- Two of these house the bearings on which a breaker boom swings, one each side. They meet at the boom's middle plane, which is the datum.
- Bearing: a bronze bush 90 mm outside and 80 mm long, then a dust seal 90 mm outside and 8 mm long at the outer end.
- Pin: 75.85 mm, passing right through.
- The turret's cheek starts 174.2 mm out, and a shim needs 2 mm before it.
- A boom plate 25.4 mm thick surrounds the boss, from 120 to 145.4 mm out. Its hole is cut to suit.
- Load: 160 kN across the bearing.
- Our lathe takes 250 mm of length.
- Dust and shocks; 80 a year.

A single boss across the boom would be 344 mm long, more than the lathe takes. Each side therefore gets its own piece, 172.2 mm long, and the two are butt-welded at the middle plane. The wall there is 25.4 mm thick, and a 1.5 mm chamfer like the outer end's would be too small a groove for that weld. So I bevel each inner end on the lathe, at 30° from the outside down to a 2 mm root face. The bevel takes up 13.5 mm of the length.

I turn it from thick S355 tube, 133.35 mm outside with an 82.55 mm bore. The bore already clears the pin by more than 3 mm all round, so only the outer end needs machining inside. There a seat runs 90 mm deep. Once bored to 90 mm, it takes the 80 mm bush and the 8 mm seal, which ends 2 mm inside the face. A small chamfer leads both in.

A seat turned to its final size before welding would have no metal left to true it. The welds pull the two seats out of round and out of line, and the pin has only 0.15 mm of play in its 76 mm bushes. So I turn the seat to 87 mm only, which leaves 1.5 mm all round, and both seats are bored in line to 90 mm after the boom's last weld. The chamfer at the mouth is already cut for 90 mm.

The bush lies from 82 to 162 mm out, with its middle at 122. The boom's plate starts at 120, so the load passes into it almost directly. Outside the bored seat 21.7 mm of wall remains. That keeps the bush round under 160 kN and gives the plate's weld enough metal.

CAD program (CadQuery, mm):

```python
"""Foot boss."""

import cadquery as cq

PLATE_51 = 50.8
BUSH_SEAT = 90
BORE_STOCK = 3  # on the seat's diameter; comes off when both seats are bored in line, after the boom's last weld
SEAT_DEPTH = 90
BOSS_D, BOSS_BORE = 133.35, 82.55
ROOT_FACE, BEVEL_SLOPE = 2, 3 ** -0.5  # of the butt weld between the halves; the slope is the tangent of 30 degrees
SHIM_GAP = 2
CHEEK_OUT = 225
CHEEK_IN = CHEEK_OUT - PLATE_51


def half_section(outer, inner):
    """Half of a turned piece, from its outside and its bore as (diameter, z), each with z rising."""
    return cq.Workplane("XZ").polyline([(d / 2, z) for d, z in [*outer, *inner[::-1]]]).close()


def chamfered(d, z0, z1, c):
    """A diameter with both ends broken; a negative c opens a bore."""
    return [(d - 2 * c, z0), (d, z0 + abs(c)), (d, z1 - abs(c)), (d - 2 * c, z1)]


def boss_profile(length, both=True):
    """Thick tube, ready for welding, with a bush's seat at its upper end, or at both; without a seat, the lower end is bevelled."""
    seat, root = BUSH_SEAT - BORE_STOCK, BOSS_BORE + 2 * ROOT_FACE
    upper = [(BOSS_BORE, length - SEAT_DEPTH), (seat, length - SEAT_DEPTH), (seat, length - 1 - BORE_STOCK / 2), (BUSH_SEAT + 2, length)]
    lower = [(d, length - z) for d, z in upper[::-1]] if both else [(BOSS_BORE, 0)]
    outer = chamfered(BOSS_D, 0, length, 1.5)
    if not both:
        outer[:2] = [(root, 0), (BOSS_D, (BOSS_D - root) / 2 * BEVEL_SLOPE)]
    return outer, lower + upper


FOOT_BOSS_PROFILE = boss_profile(CHEEK_IN - SHIM_GAP, both=False)  # in two halves, to suit the lathe's bed

boss = half_section(*FOOT_BOSS_PROFILE).revolve(360, (0, 0, 0), (0, 1, 0))

result = boss
```
